- Passes the drive torque from a steel shaft to a plastic cleaning disc, which is moulded round this part.
- Shaft: 8.008 mm across with two flats 5.5 mm apart. The flats run 9.5 mm up from its lower end, the datum. The shaft enters from above.
- A screw from below clamps the disc's floor against the shaft's end.
- A fixed bearing housing begins 10 mm above the datum.
- Torque: 2.4 N m, reversing every second or so.
- The plastic is ABS; keep the pressure on it well under 20 MPa.
- Damp air and cleaning fluid.
- Needed: 120,000 a year.

Flats this small press hard on whatever surrounds them, and the load reverses constantly. ABS would wear loose there, so the flats bear on steel, and the plastic gets a larger shape to hold.

That shape is a 14 mm square, 9 mm high, with 2 mm corner radii. Each side bears over about half its flat, 5 x 9 mm, at a lever of 3.3 mm: 2,400 / (4 x 3.3 x 45) = 4 MPa on average and about twice that at the edge.

The bore copies the shaft with 0.05 mm of play: 8.06 mm round and 5.55 mm across the flats. A 0.4 mm chamfer at the upper mouth leads the shaft in.

The section is the same all the way up, so the piece can be pressed from powder and sintered with its flats finished. At this volume that saves broaching. Stainless powder stands the damp.

CAD program (CadQuery, mm):

```python
"""Disc hub. Takes the torque from the shaft's flats in steel, and hands it to the disc on a square.
Drawn upside down: z = 0 is the upper face, 9 mm above the datum, and z = 9 lies level with the shaft's lower end."""

import cadquery as cq

HUB_SQUARE = 14
HUB_CORNER = 2
SHAFT_D = 8.008
SHAFT_FLATS = 5.5
SHAFT_FOOT = 9
SOCKET_TOP = 18


def two_flats(z0, z1, play=0.05):
    """The hole for the output shaft's flats."""
    flats = cq.Workplane("XY", origin=(0, 0, z0)).rect(2 * SHAFT_D, SHAFT_FLATS + play).extrude(z1 - z0)
    return cq.Workplane("XY", origin=(0, 0, z0)).circle((SHAFT_D + play) / 2).extrude(z1 - z0).intersect(flats)


hub = (
    cq.Workplane("XY")
    .rect(HUB_SQUARE, HUB_SQUARE)
    .extrude(SOCKET_TOP - SHAFT_FOOT)
    .edges("|Z")
    .fillet(HUB_CORNER)
    .cut(two_flats(0, SOCKET_TOP - SHAFT_FOOT))
)
hub = (
    hub.faces("<Z")
    .edges(cq.selectors.BoxSelector((-5, -5, -1), (5, 5, 1), boundingbox=True))
    .chamfer(0.4)
)

result = hub
```
